Light has to pass between two dies on a circuit board and two fibres lying parallel to it. Origin: board's top face, midway between the dies; x toward the fibres. Sizes in mm.

- Dies: a laser and a photodiode at y ±0.875, tops 0.2 high, facing up, 850 nm. They must be covered from dust, with room for bond wires.
- Fibres: at y ±0.875, z 2.3, in a bought ferrule with a 6.4 x 2.5 face. It has two Ø0.7 holes at 4.6 pitch, and a deeper collar that starts 3.2 behind the face.
- The ferrule is pushed on dry and pressed home with about 4 N by a spring clip, which reaches over the piece and hooks on its back face at x −4, z 1.5.
- Room: 7.6 wide, 3.8 high, from x −4 to the ferrule; the space under the ferrule is free too.
- 0 to 70 °C. The piece is aligned with the dies lit, then fixed.
- 200,000 a year; a tool may have two side slides.

One clear moulding can hold lenses, mirror and ferrule pegs in fixed relation, so only one alignment is needed. I use polycarbonate and glue the block to the board.

A 45° outer face over the dies turns the beams at z 2.3. Polycarbonate, with an index near 1.57, reflects totally beyond 39.6°, so the face stays uncoated but must be kept clean.

There is a lens over each die and one before each fibre, all of 0.4 mm radius and 0.65 mm from die or fibre. The focal length is 0.4 / 0.57 = 0.70 mm, so the beams are slightly off parallel and the coupling needs testing.

Walls of 1.0 mm enclose a chamber 0.95 mm high for dies and wires. Two pegs, Ø0.69 x 1.5 mm, locate the ferrule. At Ø0.7 they would have no clearance in its Ø0.7 holes, and 4 N might not press it home. The clearance of 0.01 mm lets the ferrule sit up to 0.005 mm off centre; the coupling test must allow for that. A shelf 2.8 mm long runs under it and ends 0.4 mm before the collar. One side slide forms the pegs and the fibre lenses.

The model, in CadQuery:

```python
"""Lens block."""

import cadquery as cq

BLEND = 0.3
DIE_H = 0.2
FIBRE_Y = 0.875
BEAM_Z = 2.3
LENS_BACK, LENS_FACE, LENS_HALF, LENS_H, LENS_WALL = -4.0, 2.4, 3.7, 3.4, 1.0
LENS_R, LENS_SAG, FOCUS = 0.4, 0.1, 0.65
LENS_ROOM, SHELF_END = DIE_H + FOCUS + LENS_SAG, LENS_FACE + 2.8
PEG_D = 0.69  # 0.01 under the ferrule's holes, so that it goes on dry
PEG_PITCH = 4.6
PEG_L = 1.5

deck = LENS_ROOM + LENS_WALL
lens = (
    cq.Workplane("XY", origin=((LENS_BACK + SHELF_END) / 2, 0, 0))
    .rect(SHELF_END - LENS_BACK, 2 * LENS_HALF)
    .extrude(LENS_H, taper=1)
)
# a shelf lies under the ferrule; the 45 degree face mirrors the beams between the dies and the fibres
outline = (
    cq.Workplane("XZ")
    .polyline([(LENS_BACK, 0), (SHELF_END, 0), (SHELF_END, LENS_WALL), (LENS_FACE, LENS_WALL), (LENS_FACE, LENS_H),
               (LENS_H - BEAM_Z, LENS_H), (deck - BEAM_Z, deck), (LENS_BACK, deck)])
    .close()
    .extrude(LENS_HALF, both=True)
)
room = (
    cq.Workplane("XY", origin=(LENS_BACK + LENS_WALL, 0, 0))
    .box(-LENS_BACK, 2 * (LENS_HALF - LENS_WALL), LENS_ROOM, centered=(False, True, False))
    .edges("|Z").fillet(0.5)
    .faces(">Z").edges().fillet(BLEND)
)
recess = (
    cq.Workplane("YZ", origin=(LENS_FACE, 0, BEAM_Z))
    .rect(2 * FIBRE_Y + 0.8, 0.8)
    .extrude(-FOCUS - LENS_SAG)
    .edges("|X").fillet(0.3)
)
pegs = (
    cq.Workplane("YZ", origin=(LENS_FACE, 0, BEAM_Z))
    .pushPoints([(PEG_PITCH / 2, 0), (-PEG_PITCH / 2, 0)])
    .circle(PEG_D / 2)
    .extrude(PEG_L)
    .faces(">X").edges().chamfer(0.1)
)
lens = lens.intersect(outline).cut(room).cut(recess).union(pegs)

for y in (-FIBRE_Y, FIBRE_Y):  # a lens over each die and before each fibre
    lens = lens.union(
        cq.Workplane("ZX", origin=(0, y, 0))
        .pushPoints([(DIE_H + FOCUS + LENS_R, 0), (BEAM_Z, LENS_FACE - FOCUS - LENS_R)])
        .sphere(LENS_R)
    )

result = lens
```
